On a backpack tool support, an upright metal tube of 25 mm diameter runs up behind the wearer's neck. This piece keeps the neck off it. It is sewn to the outer face of the back pad, whose top edge is the datum. The tube's surface stands 31 mm behind that face, and the metal back plate ends 27 mm below the datum. Cover at least 45 mm above the pad, and lean towards the neck. It carries no load beyond the touch of the neck, but it gets sweat, rain and frequent washing. Its edge will be bound with tape that laps 8 mm onto each face. We need 1,000 a year.

A soft, breathing piece that dries quickly is wanted here, so I use spacer fabric, 4 mm thick. That leaves 27 mm to the tube where the flap stands straight.

It is 60 mm wide, so it reaches 17 mm past the tube on each side. The blank is about 75 mm long. The lowest 20 mm lie on the pad for sewing and end 7 mm above the metal plate; some 55 mm stand above the pad, and with the curve they reach about 50 mm high, against the 45 mm asked for. After 26 mm of straight it curves 30° towards the neck on a 20 mm radius.

All four corners have a 16 mm radius, twice the tape's lap, so the binding can follow them without a fold. The piece is die-cut flat, and the curve is given to it in sewing.

The model, in OpenSCAD:

```openscad
// Neck flap, where it sits on the harness: z points up and x away from the wearer's back.
// The pad's top edge is at z = 488 and its outer face at x = -44; the upright tube's axis is the z axis.

$fn = 96;
eps = 0.01;

PLATE_T = 2;
CROWN_X = -26;
CROWN_HALF = 26;
HAT_DEPTH = 11;
HAT_SLOPE = 45;
WING_SWEEP = 15;
WEB_T = 1.5;
CLOTH_GAP = 2 * WEB_T;  // two layers of strap webbing lie between the back plate and the cloth
PAD_BEND = [40, -WING_SWEEP, 30];  // straight before the bend, angle, inner radius
FLAP_W = 60;
FLAP_T = 4;
FLAP_START = 468;
FLAP_BEND = [26, -30, 20];
FLAP_END = 38;
FLAP_CORNER_R = 16;
WING_ROOT = [CROWN_X - HAT_DEPTH, CROWN_HALF + HAT_DEPTH / tan(HAT_SLOPE)];

// Outer face of the pad at the middle of the back, set so that its wing lies on the cloth
wing_normal = [cos(WING_SWEEP), sin(WING_SWEEP)];
pad_bend_end = [PAD_BEND[2] * (cos(WING_SWEEP) - 1), PAD_BEND[0] + PAD_BEND[2] * sin(WING_SWEEP)];
PAD_X = (wing_normal * (WING_ROOT - pad_bend_end) - PLATE_T - CLOTH_GAP) / cos(WING_SWEEP);

bend_steps = 16;

// Side view of one face of the flap, at radius r from the axis of the bend
function bend_arc(r) = [
    for (i = [0 : bend_steps])
        let (a = -FLAP_BEND[1] * i / bend_steps)
        [r * cos(a) - FLAP_BEND[2], FLAP_BEND[0] + r * sin(a)]
];

function face_line(r) = let (arc = bend_arc(r), a = -FLAP_BEND[1]) concat(
    [[r - FLAP_BEND[2], 0]],
    arc,
    [arc[bend_steps] + FLAP_END * [-sin(a), cos(a)]]
);

function reversed(points) = [for (i = [len(points) - 1 : -1 : 0]) points[i]];

module bent_strap() {
    rotate([90, 0, 0])
        linear_extrude(FLAP_W, center = true)
            polygon(concat(face_line(FLAP_BEND[2] + FLAP_T), reversed(face_line(FLAP_BEND[2]))));
}

// What the two rounded corners take off an end at z = 0
module corner_cuts() {
    for (side = [0, 1])
        mirror([0, side, 0])
            translate([-eps, 0, 0])
                rotate([90, 0, 90])
                    linear_extrude(FLAP_T + 2 * eps)
                        difference() {
                            translate([FLAP_W / 2 - FLAP_CORNER_R, -eps])
                                square(FLAP_CORNER_R + eps);
                            translate([FLAP_W / 2 - FLAP_CORNER_R, FLAP_CORNER_R])
                                circle(FLAP_CORNER_R);
                        }
}

module neck_flap() {
    difference() {
        bent_strap();
        corner_cuts();
        translate([-FLAP_BEND[2], 0, FLAP_BEND[0]])
            rotate([0, FLAP_BEND[1], 0])
                translate([FLAP_BEND[2], 0, FLAP_END])
                    mirror([0, 0, 1])
                        corner_cuts();
    }
}

translate([PAD_X, 0, FLAP_START])
    neck_flap();
```
